- This ring joins a servo motor's stator housing to its brake housing, 9 mm behind it, and lets the power connections out at the top.
- Lengths are from its front face. Both housings are 60 wide.
- Front housing: 56.4 bore, 4.1 deep, bonded to the ring. Two M2 holes for the power plug's screws open into this bore, 1.8 in front of the ring's face. Rear housing: 57 bore, sealed by an O-ring of 1 mm cord.
- Power socket: head 16.0 x 4.2, centred at 5.25, underside 23 above the axis; a 14.9 long neck points inward. Its plug needs a 16.3 x 4.5 opening.
- The potted winding reaches in: 54.4 across up to 1.0, then 52.2 across up to 2.8, with a flat 21.6 above the axis.
- Brake screws behind reach forward to 11.0, and 26.3 out from the axis.
- Seen from the rear, four M3 tie screws pass 26.5 to the right of the axis and 16.5 above it, repeated every 90°.
- An earth lead with an M3 ring lug needs a sound metal contact.
- IP65, 105 °C. Yearly need: 20,000.

A port, an earth point and two spigots in a 9 mm long ring suit die casting in A380. A slide forms the slot; the spigots are then turned and the holes drilled and tapped. The outside has 1° of draft.

- **Port:** the slot is 16.3 x 4.5 at its mouth. A 0.5 ledge at each end, 23 above the axis, carries the socket and gives its sealant a seat. The boss round the slot starts 21.8 above the axis, just over the winding's flat.
- **Front spigot:** 56.38 outside. Its 54.7 bore clears the potting by 0.15 a side and leaves 0.84 of wall. Adhesive all round it seals the joint in place of an O-ring, and shuts the plug's screw holes.
- **Rear spigot:** 56.98, with a groove 55.4 across at its root. That leaves 0.8 for the 1 mm cord, a squeeze of 20 %.
- **Bore:** 53 at its narrowest, widening rearward, so the brake screws clear it by 0.35.
- **Earth boss:** 4.5 long, which gives the M3 thread its length. It stays bare when the ring is painted, so the lug touches metal.

The part in CadQuery (millimetres):

```python
"""Lead-out ring. z runs rearward from its front face, and y is up."""

import math
import cadquery as cq

SQUARE = 60
HALF = SQUARE / 2
RING_AT = 60.5
BRAKE_HOUSING_AT = 69.5
RING_L = BRAKE_HOUSING_AT - RING_AT
FLAT_W, HOLLOW_R, EDGE_R = 39, 5.5, 1.5
TIE = (26.5, 16.5)
DRAFT = 1
CORE_DRAFT = 2.5
STOCK = 0.5
CHAMFER = 0.3
SLIP = 0.02
BORE = 57
SPIGOT_L = 3.5
REGISTER_D, REGISTER_L = 56.4, 3.9  # the stator housing's bore behind the stator's stop, and the ring's spigot in it
SEAL_Z = 1.2
SEAL_W = 1.3
SEAL_ROOT = BORE - 1.6
RING_BORE, RING_WAIST, RING_MOUTH = 53, 4.5, 54.7
EARTH_AT = 68.7
EARTH_R = 22.7
EARTH_ANGLE = -10
CLEAR = {2: 2.4, 3: 3.4}
STACK_AT = 18.9
STACK_L = 37.5
RIM_H = 5.1
STAR_AT = STACK_AT + STACK_L + RIM_H
SLOT_L = 16.3
SLOT_W = 4.5
SLOT_AT = 65.75
POWER_FLOOR = 24
SLOT_Z, LEDGE, LEDGE_W = SLOT_AT - RING_AT, POWER_FLOOR - 1, 0.5


def polar(r, angle):
    return r * math.cos(math.radians(angle)), r * math.sin(math.radians(angle))


def four_of(x, y):
    return [(x, y), (-y, x), (-x, -y), (y, -x)]


def turned(profile):
    """A solid of revolution from corners (r, z)."""
    return cq.Workplane("XZ").polyline(profile).close().revolve(360, (0, 0), (0, 1))


def closed(profile, r=0):
    """The solid between an open profile and the radius r."""
    return turned([(r, profile[0][1]), *profile, (r, profile[-1][1])])


def tube(outside, inside, length, z=0):
    return closed([(outside / 2, z), (outside / 2, z + length)], inside / 2)


def rounded(length, width, r):
    return cq.Sketch().rect(length, width).vertices().fillet(r).reset()


def body_outline():
    flat = FLAT_W / 2
    quarters = zip(four_of(HALF, flat), four_of(flat, flat), four_of(flat, HALF))
    corners = [corner for quarter in quarters for corner in quarter]
    return (
        cq.Sketch()
        .polygon([*corners, corners[0]])
        .vertices(">X or <X or >Y or <Y")
        .fillet(EDGE_R)
        .reset()
        .vertices(cq.selectors.BoxSelector((-flat - 0.5, -flat - 0.5, -1), (flat + 0.5, flat + 0.5, 1)))
        .fillet(HOLLOW_R)
        .reset()
    )


def body_blank(end):
    """The body's outline as cast, from the parting face to z = end."""
    return (
        cq.Workplane("XY", origin=(0, 0, -STOCK))
        .placeSketch(body_outline())
        .extrude(end + STOCK, taper=DRAFT)
    )


def spigot_blank(seam, way, d=BORE, length=SPIGOT_L):
    return closed([(d / 2 + STOCK, seam), (d / 2 + STOCK - 0.2, seam + way * (length + STOCK))])


def spigot(seam, way, d=BORE, length=SPIGOT_L):
    """The turned outline of a spigot, from its end to the seam."""
    return journal(d - SLIP, seam + way * length, seam)


def spigot_cut(seam, way, d=BORE, length=SPIGOT_L):
    """What the lathe takes off round a cast spigot."""
    end = seam + way * length
    return closed([(0, end + way), (0, end), *spigot(seam, way, d, length)], SQUARE)


def journal(d, end, shoulder, edge=CHAMFER):
    """The outline of a shaft step with a chamfered end."""
    return [(d / 2 - edge, end), (d / 2, end + math.copysign(edge, shoulder - end)), (d / 2, shoulder)]


RING_RELIEF = [(RING_MOUTH / 2, -REGISTER_L), (RING_MOUTH / 2, STAR_AT + 0.5 - RING_AT)]  # clears the potting


def power_slot():
    mouth = cq.Workplane("XZ", origin=(0, HALF, SLOT_Z))
    room = mouth.placeSketch(rounded(SLOT_L, SLOT_W, 0.4)).extrude(HALF - LEDGE, taper=DRAFT)  # cast corners
    well = mouth.placeSketch(rounded(SLOT_L - 2 * LEDGE_W, SLOT_W, 0.4)).extrude(HALF - LEDGE + 1.5, taper=DRAFT)
    return room.union(well)


def ring_casting():
    casting = (
        body_blank(RING_L + STOCK)
        .union(spigot_blank(0, -1, REGISTER_D, REGISTER_L))
        .union(spigot_blank(RING_L, 1))
        .cut(closed([(RING_BORE / 2 + 0.3, -REGISTER_L - STOCK), (RING_BORE / 2, RING_WAIST),
                     (RING_BORE / 2 + 0.2, RING_L + SPIGOT_L + STOCK)]))
    )

    port_boss = cq.Workplane("XY", origin=(0, LEDGE - 1.2 + 6.5 / 2, RING_WAIST))
    for end in (SLOT_Z - SLOT_W / 2 - 1.2, RING_L):
        casting = casting.union(
            port_boss.placeSketch(rounded(SLOT_L + 4, 6.5, 1.5)).extrude(end - RING_WAIST, taper=CORE_DRAFT)
        )

    earth_boss = cq.Workplane(
        cq.Plane(
            origin=(*polar(EARTH_R + 1.5, EARTH_ANGLE), RING_WAIST),
            xDir=(*polar(1, EARTH_ANGLE), 0),
            normal=(0, 0, 1),
        )
    )
    for height in (-0.8, EARTH_AT - RING_AT - RING_WAIST):
        casting = casting.union(
            earth_boss.placeSketch(rounded(9.4, 6.4, 2.5)).extrude(height, taper=CORE_DRAFT)
        )

    return casting.cut(power_slot())


ring = (
    ring_casting()
    .cut(spigot_cut(0, -1, REGISTER_D, REGISTER_L))
    .cut(spigot_cut(RING_L, 1))
    .cut(tube(SQUARE, SEAL_ROOT, SEAL_W, RING_L + SEAL_Z))
    .cut(closed(RING_RELIEF))
    .copyWorkplane(cq.Workplane("XY", origin=(0, 0, RING_L + SPIGOT_L)))
    .pushPoints(four_of(*TIE))
    .hole(CLEAR[3])
    .pushPoints([polar(EARTH_R, EARTH_ANGLE)])
    .hole(3)  # M3
)

result = ring
```
